- Propeller for a small quadcopter, turning anticlockwise seen from above. 4,000 a year, sold cheaply, also as a spare.
- Diameter 8 inches (203 mm). The next rotor of the same size is 228 mm away.
- Motor: 0.35 N·m at 15,500 rpm, where about 23 N of lift is wanted.
- It sits on a flat 13 mm seat round a 5 mm shaft. The shaft stands 15.5 mm above the seat and is threaded M5 from 5 mm up. A lock nut 6.2 mm high goes on top, and friction alone carries the torque.
- Outdoors, 0 to 35 °C.

Twisted blades in thousands call for injection moulding; glass-filled nylon gives the stiffness to hold their pitch.

- Three blades have a pitch of about 114 mm: at 75 mm radius, 2π × 75 × tan 13.5° = 113 mm. The chord peaks at 25 mm, about 40 mm from the axis.
- A blade of about 3.6 g, centred at 45 mm, pulls 0.0036 × 0.045 × 1,623² ≈ 430 N at top speed. Over some 28 mm² at the root that is 15 MPa, before bending. The blade therefore thickens from 1.2 mm at the tip to over 4 mm at the hub, with 0.8 mm fillets there.
- The blades rise by 1°, so that this pull offsets part of the bending from lift.
- The hub is 8 mm thick, which leaves 7.5 mm of shaft for the nut. Its bore is 5.1 mm.
- Three arc-shaped cores between the blades thin the hub's walls, and its slightly barrelled side gives draft.

The part in build123d (millimetres):

```python
"""CCW propeller, about the middle of its hub; the motor's seat is at z = -4. Turns anticlockwise, seen from above. Each is balanced by scraping its heavy blade"""

import math
from build123d import *

HUB_D, HUB_T, HUB_BORE, BLADE_Z, BLADE_EDGE = 14, 8, 5.1, -1, 0.6  # seat for an M5 shaft
CONING, ROOT_R = 1, 0.8  # the blades rise so that their centrifugal pull offsets their lift; at top speed the root bears 17 MPa
BLADE = [  # radius, leading edge, trailing edge, pitch angle, thickness, share of it under the chord
    (4.5, 4.2, -4.9, 10, 4.4, 0.35), (15, 5.4, -6.4, 24, 4, 0.25), (25, 8, -11, 28, 3, 0.1), (35, 9, -13.7, 25, 2.4, 0), (45, 9.2, -14, 22, 2.1, 0), (55, 8.6, -12.8, 18, 1.9, 0),
    (65, 7.7, -11.2, 15.5, 1.7, 0), (75, 6.7, -9.4, 13.5, 1.5, 0), (85, 5.8, -7.5, 12, 1.4, 0), (95, 5, -5.7, 11, 1.3, 0), (101.5, 3.6, -4.2, 10, 1.2, 0)]


def tan(angle):
    return math.tan(math.radians(angle))


def chord_z(radius, across, pitch):
    return BLADE_Z + radius * tan(CONING) + across * tan(pitch)


def blade_section(radius, lead, trail, pitch, thickness, belly):
    """An aerofoil with a land at both edges; flat underneath, except toward the root."""
    def face(way, share):
        stations = [(lead + (trail - lead) * along, rise) for along, rise in ((0, 0), (0.1, 0.62), (0.32, 1), (0.65, 0.7), (1, 0))]
        return [(across, chord_z(radius, across, pitch) + way * (BLADE_EDGE / 2 + share * rise * (thickness - BLADE_EDGE))) for across, rise in stations]

    upper, lower = face(1, 1 - belly), face(-1, belly)
    with BuildSketch(Plane.YZ.offset(radius)) as section:
        with BuildLine():
            Spline(*upper)
            Line(upper[-1], lower[-1])
            Spline(*lower[::-1])
            Line(lower[0], upper[0])
        make_face()
    return section.sketch.face()


with BuildPart() as blade:
    loft([blade_section(*row) for row in BLADE])
with BuildPart() as propeller:
    with BuildSketch(Plane.XZ.rotated((0, 0, 60))):  # the hub is barrelled about the parting, for draft
        with BuildLine():
            Polyline((HUB_D / 2 - 0.07, -HUB_T / 2), (0, -HUB_T / 2), (0, HUB_T / 2), (HUB_D / 2 - 0.2, HUB_T / 2))
            ThreePointArc((HUB_D / 2 - 0.2, HUB_T / 2), (HUB_D / 2, BLADE_Z), (HUB_D / 2 - 0.07, -HUB_T / 2))
        make_face()
    revolve(axis=Axis.Z)
    with PolarLocations(0, 3):
        add(blade.part)
    fillet([e for e in propeller.edges().filter_by(GeomType.BSPLINE) if all(math.hypot((e @ t).X, (e @ t).Y) < HUB_D / 2 + 0.1 for t in (0, 1))], ROOT_R)
    Hole(HUB_BORE / 2)
    with BuildSketch(Plane.XY.offset(-HUB_T / 2)):  # the hub is cored between the blades
        with PolarLocations(0, 3):
            SlotArc(Edge.make_circle(4.7, start_angle=35, end_angle=85), 1.7)
    extrude(amount=5.5, taper=1, mode=Mode.SUBTRACT)

result = propeller.part
```
